All of a guide robot's upper body stands on this part, which rests at z 194 on three 20 mm posts with M8 threads at (-8, ±114) and (-140, 0); x runs ahead from the drive axle. Two upright steel plates, 4 mm thick at y ±96 and from x -70 to 88, bring down the frame's load: 300 N, and 30 N m when someone pushes the screen. A plastic bowl hangs below by M4 screws at (-174, ±25), (-30, ±149) and (80, ±116), and a computer by four more at x -110 and -70, y ±60. On top sit circuit boards of 96 x 130 mm at x -78 and 56 x 110 mm at x 86, each on four M3 standoffs pressed into 4.2 mm holes, 87 x 121 and 47 x 101 mm apart, and four M4 posts at (-76, ±80) and (66, ±80). Cable bundles pass at (-80, ±125) and (-12, 0). Indoors, 400 a year.

A flat plate does the whole job, so it is laser-cut from mild steel, which welds easily to the two uprights. The push of 30 N m over the 132 mm between front and rear posts changes their load by about 230 N, which is little for M8 screws.

The thickness of 4 mm gives an M4 thread more than five turns. The bowl and the computer therefore need no nuts, which nobody could reach once the body is closed.

Four slots, 20.3 x 4.3 mm, take tabs on the uprights. They set both uprights in place before welding, without a fixture for each. The outline is 304 x 336 mm with 130 mm corners, which follows the round bowl and still reaches its outermost screws. Cable holes are 26 mm for rubber grommets. Powder coating follows the welding.

The model, in CadQuery:

```python
"""Upper deck."""

import cadquery as cq

PLATE_T = 4
CLEAR = {3: 3.4, 4: 4.5, 5: 5.5, 6: 6.6, 8: 9, 10: 10.5, 12: 12.5}  # clearance holes; tapped holes are drawn at the thread's size


def both(*points):
    """Each point of the plan on the right and on the left."""
    return [(x, s * y) for x, y in points for s in (-1, 1)]


def corners(x, y, dx, dy):
    return [(x + i * dx / 2, y + j * dy / 2) for i in (-1, 1) for j in (-1, 1)]


UPPER_Z = 194
POSTS = [*both((-8, 114)), (-140, 0)]
GROMMET_HOLE = 26
UPPER_GROMMETS = [*both((-80, 125)), (-12, 0)]
COMPUTER_SCREWS = corners(-90, 0, 40, 120)
STANDOFF_D = 4.2
POWER_X = -78
POWER_SCREWS = corners(POWER_X, 0, 87, 121)
CONTROL_X = 86
CONTROL_SCREWS = corners(CONTROL_X, 0, 47, 101)
UPPER_X, UPPER_SIZE, UPPER_R = -32, (304, 336), 130
GUSSET_Y = 96
TAB_XS = (-45, 68)
TAB_L = 20
BODY_SCREWS, WELL_POSTS = both((-174, 25), (-30, 149), (80, 116)), both((-76, 80), (66, 80))

deck = (
    cq.Workplane("XY", origin=(0, 0, UPPER_Z))
    .center(UPPER_X, 0)
    .rect(*UPPER_SIZE)
    .extrude(PLATE_T)
    .edges("|Z")
    .fillet(UPPER_R)
    .faces(">Z")
    .workplane(origin=(0, 0, 0))
    .pushPoints(both(*((x, GUSSET_Y) for x in TAB_XS)))
    .rect(TAB_L + 0.3, PLATE_T + 0.3)
    .cutThruAll()
)

holes = {CLEAR[8]: POSTS, 4: BODY_SCREWS + COMPUTER_SCREWS, CLEAR[4]: WELL_POSTS, GROMMET_HOLE: UPPER_GROMMETS, STANDOFF_D: POWER_SCREWS + CONTROL_SCREWS}
for d, points in holes.items():
    deck = deck.faces(">Z").workplane(origin=(0, 0, 0)).pushPoints(points).hole(d)

result = deck
```
